An air cylinder lifts our vacuum valve, and a spring shuts it if air fails. Your part closes the cylinder's top, houses the spring and stops the piston.

Datum: the cylinder's top face, 76 x 74 mm, on the upright piston axis. The chamber wall stands 38 mm from that axis, beside one of the 76 mm edges.  Four 5.5 mm holes run down through the cylinder, 30 mm each way from the axis, to M5 threads in the valve below.

The piston is 49.6 mm across. Its top rests 25 mm below datum and must stop level with it. The spring stands on the piston: 41 mm outside, 93 mm long when shut and 68 mm when open, where it pushes with 638 N.

At 6.9 bar the piston pushes upward with 1300 N. The space above it must stay at atmospheric pressure. Dry cabinet air; 40 a year.

With the piston at its stop, the spring is 68 mm long and lies wholly above the cylinder. So the cap is a hat: an 8 mm flange with a pocket 68 mm deep.

The pocket is 44 mm wide, which gives the spring 1.5 mm all round. It is also narrower than the piston, so the flange's underside stops the piston.

The barrel's 4 mm wall carries the spring at 1 MPa (638 N / 603 mm²). The flange works harder: each M5 screw holds 325 N, which bends its corner by about 9 MPa (325 x 16.4 / (54 x 8² / 6)). Aluminium 6061-T6 is ample.

The flange matches the cylinder, and its 74 mm depth leaves 1 mm to the chamber wall. A 4 mm hole in the top lets air in and out; without it the piston would compress what is trapped above.

Forty a year are milled from bar on both sides, and anodised.

The part in FreeCAD (millimetres):

```python
"""Spring cap. Its underside stops the piston."""

import FreeCAD as App
import Part
from FreeCAD import Vector

BOTH = (-1, 1)
CLEAR = {3: 3.4, 4: 4.5, 5: 5.5, 6: 6.6, 8: 9}
VALVE_D = 76
STROKE = 25
TIE_SCREW = 30
CAP_T = 8
SPRING_D = 41
SPRING_FITTED = 93


def corners_of(u, v):
    return [(i * u, j * v) for i in BOTH for j in BOTH]


pocket = SPRING_FITTED - STROKE
cap = Part.makeBox(VALVE_D, VALVE_D - 2, CAP_T, Vector(-VALVE_D / 2, -(VALVE_D - 2) / 2, 0))
corners = [e for e in cap.Edges if abs(e.CenterOfMass.z - CAP_T / 2) < 0.01]
cap = cap.makeFillet(6, corners)
cap = cap.fuse(Part.makeCylinder(52 / 2, pocket + 6)).removeSplitter()
cap = cap.cut(Part.makeCylinder((SPRING_D + 3) / 2, pocket))
cap = cap.cut(Part.makeCylinder(4 / 2, pocket + 6))  # breather
for x, y in corners_of(TIE_SCREW, TIE_SCREW):
    cap = cap.cut(Part.makeCylinder(CLEAR[5] / 2, CAP_T, Vector(x, y, 0)))

result = cap.removeSplitter()
Part.show(result)
```
